- Carries a pallet truck's electrics, 6.7 kg, and earths their cases. x from the centreline, z from the floor.
- Four M6 screws into rails of the welded chassis at x ±232.5, z 820 and 1,045; they also clamp a painted steel sheet, 490 wide, flat against its back.
- Units have 4 mm ears with two M4 screws, one above the other (x, middle z, pitch): traction controller 0, 775, 126; steering controller −160, 775, 126; contactors −295 and 160, 785, 76; main fuse 290, 785, 56; steering fuse 112, 730, 40; computer −225, 945, 136; safety controller 150, 960, 166; switch 250 and converter 315, 945, 136.
- Circuit board: M3 spacers at x −75 and 45, z 910 and 980.
- Cable arm: two M5 at x 85, z 923 and 967.
- Room: 796 wide, up to z 1,075.
- Wired on the bench. 100 a year.

The sheet against its back decides the thickness: it leaves no room for nuts behind six of the ten units, so every unit screws into the panel itself. At 8 mm, an M4 × 10 screw through a 4 mm ear finds 6 mm of thread.

In steel that plate would weigh 16 kg. In aluminium it is 5.6 kg, which one fitter can lower in with the units on it, and it spreads the controllers' heat. It stays bare, so that the cases can earth through their ears. The painted sheet parts it from the rails, so only the four M6 screws lead on to the chassis; paint on a case or in the rails' threads can break that path, so it is to be measured.

It measures 700 × 370 mm, from z 690 to 1,060. That takes in the outermost units and their ears, and leaves 48 mm to the covers on each side for cables.

It is a flat laser-cut blank, then drilled and tapped. The four fixing holes are 7.5 mm for M6, because the rails belong to a weldment and will not stand exactly on pitch.

CAD program (build123d, mm):

```python
"""Electrical panel."""

from build123d import *

UP = (0, 0, 1)
FRONT = (0, -1, 0)
RIGHT = (1, 0, 0)
SIDES = (1, -1)
UNDER = (Align.CENTER, Align.CENTER, Align.MAX)
COVER_HOLE = 7.5  # for M6, with room for the weldment's tolerance
SHEET = 2
MAST_X = 220
MAST_Y = 672
MAST_D = 120
MAST_FRONT = MAST_Y - MAST_D / 2
RAIL_W = 25
RAIL_ZS = (370, 820, 1045)
RAIL_X = MAST_X + RAIL_W / 2
PANEL_HALF, PANEL_Z, PANEL_H, PANEL_T = 350, 690, 370, 8
PANEL_Y = MAST_FRONT - SHEET - PANEL_T
BOARD_HOLES = (120, 70)
BOARD_SPACER = 10
ARM_X = 64
ARM_Z = 912
ARM_H = 66
ARM_T = 4
EAR_T, EAR_OUT = 4, 8
UNITS = {  # x, z, width, height, depth on the electrical panel
    "Traction controller": (0, 775, 170, 110, 55), "Steering controller": (-160, 775, 80, 110, 40),
    "Pump contactor": (-295, 785, 60, 60, 55), "Main contactor": (160, 785, 60, 60, 55), "Main fuse": (290, 785, 70, 40, 35), "Steering fuse": (112, 730, 36, 24, 30),
    "Computer": (-225, 945, 190, 120, 60), "Safety controller": (150, 960, 110, 150, 70),
    "Network switch": (250, 945, 50, 120, 60), "Converter": (315, 945, 50, 120, 60)}


def at(point, way=UP, along=None):
    """A place whose z points that way: out of the work, for a screw."""
    way = Vector(way).normalized()
    return Location(Plane(point, x_dir=along or (RIGHT if abs(way.X) < 1e-6 else Vector(UP).cross(way)), z_dir=way))


def sunk(places, depth):
    return [p * Pos(0, 0, -depth) for p in places]


def within(seat, places):
    return [seat * p for p in places]


def ears(height):
    return [Pos(0, s * (height / 2 + EAR_OUT), EAR_T) for s in SIDES]


UNIT = {name: at((x, PANEL_Y, z), FRONT) for name, (x, z, *_) in UNITS.items()}
BOARD = at((-15, PANEL_Y - BOARD_SPACER, 945), FRONT)
PANEL_SCREWS = [at((s * RAIL_X, PANEL_Y, z), FRONT) for s in SIDES for z in RAIL_ZS[1:]]
UNIT_SCREWS = [UNIT[name] * p for name, sizes in UNITS.items() for p in ears(sizes[3])]
ARM_SCREWS = [at((ARM_X + 21, PANEL_Y - ARM_T, ARM_Z + ARM_H / 2 + s * 22), FRONT) for s in SIDES]
BOARD_SEATS = [Pos(s * BOARD_HOLES[0] / 2, k * BOARD_HOLES[1] / 2, 0) for s in SIDES for k in SIDES]
BOARD_SPACERS = sunk(within(BOARD, BOARD_SEATS), BOARD_SPACER)


def drill(places, d, depth):
    with Locations(*places):
        Cylinder(d / 2, depth, align=UNDER, mode=Mode.SUBTRACT)


def outline(points, plane=Plane.XY, r=0):
    """A closed outline; r rounds every corner."""
    area = sum(a[0] * b[1] - b[0] * a[1] for a, b in zip(points, points[1:] + points[:1]))
    with BuildSketch(plane) as sketch:
        Polygon(*(points if area > 0 else points[::-1]), align=None)
        if r:
            fillet(sketch.vertices(), r)
    return sketch.sketch


def oblong(xs, ys, plane=Plane.XY, r=0):
    return outline([(xs[0], ys[0]), (xs[1], ys[0]), (xs[1], ys[1]), (xs[0], ys[1])], plane, r)


def across(y):
    """The plane (x, z) at that y; it extrudes toward the front."""
    return Plane.XZ.offset(-y)


with BuildPart() as part:
    extrude(oblong((-PANEL_HALF, PANEL_HALF), (PANEL_Z, PANEL_Z + PANEL_H), across(PANEL_Y + PANEL_T), 8), PANEL_T)
    drill(PANEL_SCREWS, COVER_HOLE, PANEL_T)
    drill(sunk(UNIT_SCREWS, EAR_T), 4, PANEL_T)
    drill(BOARD_SPACERS, 3, PANEL_T)
    drill(sunk(ARM_SCREWS, ARM_T), 5, PANEL_T)

result = part.part
```
